- Last gear of the drive that swings a sampler's gripper arm. It turns the arm's hollow shaft.
- Datum: shaft axis, and z=0 at the upper face of the shaft's bearing, mm.
- Shaft: 12 across, with a flat 5.3 from the axis. A DIN 471 ring sits on the gear at z=5.5; opened, it needs 19 across to pass down.
- Bearing: inner ring 14.9 across. The fixed housing round it also ends at z=0.
- Mating gear: PA6, 17 teeth, module 0.8, 20°, profile shift +0.25, centre distance 22.5, teeth z=0.5 to 5.3. Ratio 39 to 17.
- A torsion spring that takes up backlash (9 to 18 N mm): coils 25 inside, z=5.5 to 14.1. Its 0.6 wire leg points down to z=1.8, at radius 12.9 and 66° from the flat's normal, anticlockwise seen from above.
- Torque: 0.3 N m rated, 0.5 peak, 0.65 in a stall. No lubrication.
- Yearly: 3,000.

Dry running and quiet teeth point to acetal, precision moulded. A stall puts 0.65 N m / 15.6 mm = 42 N on one tooth. With module 0.8, a face of 4.8 mm and a form factor of 0.30 that is about 36 MPa, against a yield near 65. The 39 teeth have a profile shift of −0.2, which suits the given centres, and rounded roots.

The bore has a matching flat and is slightly under size, so the wheel presses on without play. A raised face 14.8 mm across rests on the bearing's inner ring alone and holds the teeth 0.5 mm off the housing.

A collar rises to z = 14.8 and guides the spring's coils. Inside it is 19.3 mm wide at the ring's level, so the opened ring passes. The face is sunk by 0.8 mm under the coils and cored out inside the rim, to keep the sections even; a small boss stays there with the hole for the spring's leg.

The part in FreeCAD (millimetres):

```python
"""Theta wheel."""

import math
import FreeCAD as App
import Part
from FreeCAD import Vector

DRAFT = 1
TRAY_X = -90
COLUMNS, ROWS, COLUMN_PITCH, ROW_PITCH, FIRST_ROW = 10, 10, 14.65, 16.6, 29.7
POCKETS = [(TRAY_X + (i - (COLUMNS - 1) / 2) * COLUMN_PITCH, FIRST_ROW + (j + i % 2 / 2) * ROW_PITCH) for i in range(COLUMNS) for j in range(ROWS)]


def leg(slant, side):
    return math.sqrt(slant ** 2 - side ** 2)


def polar(radius, angle):
    return Vector(radius * math.cos(math.radians(angle)), radius * math.sin(math.radians(angle)), 0)


HUB_Y, ARM = 110, 90
PARKED = POCKETS[8 * ROWS - 1]
HUB_X = PARKED[0] + leg(ARM, PARKED[1] - HUB_Y)
THETA = math.degrees(math.atan2(HUB_X - PARKED[0], PARKED[1] - HUB_Y))
HUB_TOP = 151.5
THETA_D = 12
THETA_MODULE, BACKLASH, ROOT_R = 0.8, 0.04, 0.25  # this wheel has the module of 0.8, and rounded roots
WHEEL_TEETH = 39
WHEEL_SHIFT = -0.2
GEAR_FACE, GEAR_HUB, THETA_FLAT = 4.8, 5.5, 5.3
COIL_WIRE = 0.6
COIL_R = 12.8
COIL_TURNS = 10
COIL_PITCH = 0.8
COIL_Z = 157.3
COIL_LEGS = (4, 17.5)
COIL_BEND = 1.5
ARBOR_D, ARBOR_BORE = 22, 19.6  # the wheel's collar guides the coils; the circlip needs 19 inside it, opened over the shaft
COIL_RECESS, COIL_FLOOR, WHEEL_RIM = 27, 4.5, 24.5  # the wheel's face is sunk under the spring, and cored out inside its rim
UP = Vector(0, 0, 1)


def disc(d, start, end, at=(0, 0), draft=0):
    """A round solid from start to end along z; draft narrows it toward the end."""
    height = abs(end - start)
    base = Vector(at[0], at[1], min(start, end))
    if not draft:
        return Part.makeCylinder(d / 2, height, base)
    near, far = d / 2, d / 2 - height * math.tan(math.radians(draft))
    if end < start:
        near, far = far, near
    return Part.makeCone(near, far, height, base)


def gear(teeth, module, shift, root_r, width):
    """Involute teeth of 20 degrees, one of them on +x."""
    pitch = module * teeth / 2
    middle, thinning = pitch + shift * module, BACKLASH - 2 * shift * module * math.tan(math.radians(20))
    base, tip, root = pitch * math.cos(math.radians(20)), middle + module, middle - 1.25 * module

    def involute(r):
        a = math.acos(min(base / r, 1))
        return math.degrees(math.tan(a) - a)

    def half(r):
        return 90 / teeth - math.degrees(thinning / 2 / pitch) + involute(pitch) - involute(r)

    edges = []
    for k in range(teeth):
        a, b = k * 360 / teeth, (k + 1) * 360 / teeth
        edges.append(Part.Arc(*[polar(r, a - half(r)) for r in (root, middle, tip)]).toShape())
        edges.append(Part.LineSegment(polar(tip, a - half(tip)), polar(tip, a + half(tip))).toShape())
        edges.append(Part.Arc(*[polar(r, a + half(r)) for r in (tip, middle, root)]).toShape())
        edges.append(Part.LineSegment(polar(root, a + half(root)), polar(root, b - half(root))).toShape())
    solid = Part.Face(Part.Wire(edges)).extrude(UP * width)
    corners = [e for e in solid.Edges
               if e.BoundBox.ZLength > width / 2 and math.hypot(e.CenterOfMass.x, e.CenterOfMass.y) < middle]
    return solid.makeFillet(root_r, corners)


def flatted(d, flat, height):
    return Part.makeCylinder(d / 2, height).cut(Part.makeBox(d, 2 * d, height, Vector(flat, -d, 0)))


COIL_TOP = COIL_Z + COIL_TURNS * COIL_PITCH
COIL_FOOT = Vector(-COIL_BEND, COIL_R, COIL_Z - COIL_LEGS[0])
ARBOR_TOP = COIL_TOP + 1 - HUB_TOP
WHEEL_MOUTH, WHEEL_DRILL = 13, 10  # the wheel is moulded with a skin across the bore's mouth, which feeds it from the middle; a drill of 10 and a countersink of 13 take it out


def wheel_mouth():
    return Part.makeCone(WHEEL_MOUTH / 2, WHEEL_DRILL / 2, (WHEEL_MOUTH - WHEEL_DRILL) / 2)


foot = App.Rotation(UP, -THETA).multVec(COIL_FOOT)
wheel = gear(WHEEL_TEETH, THETA_MODULE, WHEEL_SHIFT, ROOT_R, GEAR_FACE).translated(Vector(0, 0, 0.5))
wheel = wheel.cut(disc(COIL_RECESS, 0.5 + GEAR_FACE, COIL_FLOOR, draft=2))
core = disc(WHEEL_RIM, COIL_FLOOR, 2.7, draft=2)
core = core.cut(disc(4.6, COIL_FLOOR, 2.7, (foot.x, foot.y), draft=-2))
wheel = wheel.cut(core)
wheel = wheel.fuse(disc(14.8, 0, 0.5)).removeSplitter()
wheel = wheel.fuse(disc(ARBOR_D, 2.7, ARBOR_TOP, draft=DRAFT)).removeSplitter()
wheel = wheel.cut(disc(ARBOR_BORE, ARBOR_TOP, 2.7, draft=DRAFT))
wheel = wheel.fuse(disc(16, 2.7, GEAR_HUB, draft=DRAFT)).removeSplitter()
wheel = wheel.cut(disc(COIL_WIRE + 0.2, 0.5, COIL_FLOOR, (foot.x, foot.y)))
wheel = wheel.cut(flatted(THETA_D - 0.08, THETA_FLAT - 0.04, GEAR_HUB))
wheel = wheel.cut(wheel_mouth())

result = wheel.removeSplitter()
Part.show(result)
```
